- Closes the gap round a switch shaft where it passes through the side of an outdoor steel box.
- Datum: the wall's outer face, on the shaft axis. The wall is 1.2 mm thick, with an 18.4 mm hole.
- Shaft: round, 14 mm, turning 68 degrees and back. It runs in its own bearings inside the box, so this piece must not bind it or carry its load.
- Outside, a flat lever hub of 26 mm diameter turns with its face 2.8 mm from the wall.
- Inside, a fixed steel plate faces the wall 3.0 mm in from the datum.
- Rain runs down the wall; there is no grease here.
- Wall and lever are painted; the sizes above are those of the bare metal.
- The lever, once on, is never taken off.
- 100,000 a year.

The lever and the inner plate can keep this piece in place, so it needs no fastening. It is a flanged bush, dropped into the hole before the lever goes on.

The flange is 22 mm across and laps the hole's edge by 1.8 mm all round. At 2.4 mm thick it has 0.4 mm of play under the lever on bare metal. It needs that much: powder coats of 0.06 to 0.08 mm on wall and lever take 0.12 to 0.16 mm, and soaked PA6 swells by some 2.5%, here 0.06 mm, which leaves 0.18 mm of play at worst. A 2.7 mm flange, with 0.1 mm of play on bare metal, would be pinched by up to 0.13 mm and drag on the lever. The whole length is 5.4 mm. The body is 18 mm across, loose by 0.4 mm in the bare hole and by 0.24 to 0.28 mm in the painted one, and ends 0.4 mm short of the inner plate when the flange touches the lever. So the bush can float and follow the shaft, while the wall never becomes a third bearing. Soaked, the body grows by 0.45 mm and sits fast in the painted hole, squeezed by up to 0.21 mm, but the bore grows too, by 0.36 mm; squeezed, it is still about 14.4 mm, and the shaft stays free by 0.2 mm all round.

PA6 slides dry on steel and does not rust. It is injection-moulded; the bore narrows from 14.4 to 14.28 mm, which lets the core draw and still clears the shaft.

CAD program (OpenSCAD, mm):

```openscad
// Bearing sleeve.
//
// The origin is on the shaft axis, in the flange's outer face, 2.8 mm outside the wall; z points into the box.

$fn = 96;

HALF = 87;
LEVER_T = 3;
LEVER_Y = 92.8;
JOURNAL = 14;
SLEEVE_D = 18;
SLEEVE_FLANGE = 22;
RUN = 0.2;
CHEEK_Y = 84;

// both are 0.4 short, as paint and the swelling of wet PA6 take up to 0.22 of it
flange = LEVER_Y - LEVER_T - HALF - 0.4;
length = LEVER_Y - LEVER_T - CHEEK_Y - 0.4;

module sleeve() {
    rotate_extrude()
        polygon([
            [JOURNAL / 2 + RUN, 0],
            [SLEEVE_FLANGE / 2, 0],
            [SLEEVE_FLANGE / 2, flange],
            [SLEEVE_D / 2, flange],
            [SLEEVE_D / 2, length],
            [JOURNAL / 2 + RUN - 0.06, length],
        ]);
}

sleeve();
```
